A servo motor's pinion drives this wheel, the fastest wheel in the gear train. Every start and reversal has to speed it up, so it should be light.
- Motor pinion: module 0.3, 13 teeth, 20° pressure angle, profile shift +0.35, 9 mm away. It pushes with 11.4 N at stall.
- The wheel turns at up to 5,300 rpm, both ways, in grease.
- It must turn a second pinion on its own axis with 81 mN m. The end of that pinion is a stub 1 mm long: 13 teeth of the same form, turned down to 4.1 mm across, below a shoulder.
- The next gear overlaps it 1.35 mm above the wheel's resting face and needs 0.35 mm of air.
- A fixed wall stands 7.5 mm from the axis.
- Yearly need: 5,000.

With 9 mm between centres and 13 teeth on the pinion, the wheel gets 47 teeth. A shift of -0.35 matches the pinion's and keeps the tip radius at 7.25 mm, inside the wall.

The face can be 1 mm. Tooth stress is then 11.4 / (1 x 0.3 x 0.35) = 109 MPa, well within 7075, which weighs about a third of steel. Bare aluminium would wear against the pinion, so the wheel is hard anodised. The coat thickens the teeth, and they are hobbed 0.07 mm thin to leave room for it. It also raises each face of the wheel by 0.025 mm. Cut 1 mm thick, as drawn, the wheel ends up at 1.05 mm and leaves the next gear 0.30 mm of air, not the 0.35 mm it needs. It must be cut 0.95 mm thick, which puts the tooth stress at 114 MPa.

A plain round press fit 1 mm long would be a poor way to carry 81 mN m. The hole is broached to the shape of the stub's teeth, 0.02 mm tight, so the teeth carry the torque and the press only holds the wheel on. The hole must be plugged while the wheel is anodised: a coat there would raise the surface 0.025 mm a side, half its own thickness, as on the teeth, and make the fit 0.07 mm tight. A chamfered mouth leads the stub in.

The model, in CadQuery:

```python
"""First wheel, drawn upside down: z = 0 is its upper face, where the stub enters, and it rests on the face at z = 1."""

import math
import cadquery as cq

SHIFT, BACKLASH, PRESSURE_ANGLE = 0.35, 0.02, 20
FINE_PINION, FINE_WHEEL = (0.3, 13, SHIFT), (0.3, 47, -SHIFT)  # first mesh: the finest hob is module 0.3
FIRST_BACKLASH = 0.07  # the first wheel's teeth are cut thinner, to leave room for their hard coat
PRESS = 0.02
STUB_CHAMFER = 0.2
FIRST_FACE = 1
STEPPED_FACE = 1.2
GEAR_GAP = 0.35
FIRST_PINION = (FINE_PINION, STEPPED_FACE + 2 * GEAR_GAP, 4.1, FIRST_FACE, 3.6)


def polar(radius, angle):
    return radius * math.cos(angle), radius * math.sin(angle)


def tip_radius(gear):
    module, teeth, shift = gear
    return module * (teeth / 2 + 1 + shift)


def half_tooth(gear, radius, backlash):
    """Half the angle that an involute tooth covers at this radius."""
    module, teeth, shift = gear
    alpha, pitch = math.radians(PRESSURE_ANGLE), module * teeth / 2
    involute = lambda angle: math.tan(angle) - angle
    thickness = module * (math.pi / 2 + 2 * shift * math.tan(alpha)) - backlash
    return thickness / (2 * pitch) + involute(alpha) - involute(math.acos(min(pitch * math.cos(alpha) / radius, 1)))


def gear_outline(gear, backlash=BACKLASH):
    """Spur teeth, the first on +X."""
    module, teeth, _ = gear
    tip, step = tip_radius(gear), 2 * math.pi / teeth
    root = tip - 2.25 * module
    flank = [(r, half_tooth(gear, r, backlash)) for r in (root, (root + tip) / 2, tip)]
    outline = cq.Workplane("XY").moveTo(*polar(root, -flank[0][1]))
    for middle in (k * step for k in range(teeth)):
        outline = (
            outline
            .threePointArc(*[polar(r, middle - half) for r, half in flank[1:]])
            .threePointArc(polar(tip, middle), polar(tip, middle + flank[-1][1]))
            .threePointArc(*[polar(r, middle + half) for r, half in flank[1::-1]])
            .threePointArc(polar(root, middle + step / 2), polar(root, middle + step - flank[0][1]))
        )
    return outline.close()


def socket_points(pinion):
    """The toothed hole of a wheel, pressed tight on the stub teeth of its pinion."""
    gear, _, stub_d, _, pilot_d = pinion
    inner, outer = pilot_d / 2, stub_d / 2 - PRESS
    flank = [(r, half_tooth(gear, r, BACKLASH + PRESS)) for r in (inner, (inner + outer) / 2, outer)]
    tooth = [(r, -half) for r, half in flank] + [(outer, 0)] + flank[::-1] + [(inner, math.pi / gear[1])]
    return [polar(r, 2 * math.pi * k / gear[1] + turn) for k in range(gear[1]) for r, turn in tooth]


gear = FINE_WHEEL
face = FIRST_FACE
pinion = FIRST_PINION
backlash = FIRST_BACKLASH

socket = cq.Workplane("XY").polyline(socket_points(pinion)).close().extrude(face)
lead_in = cq.Solid.makeCone(pinion[4] / 2 + STUB_CHAMFER, pinion[4] / 2 - STUB_CHAMFER, 2 * STUB_CHAMFER)

result = gear_outline(gear, backlash).extrude(face).cut(socket).cut(cq.Workplane(obj=lead_in))
```
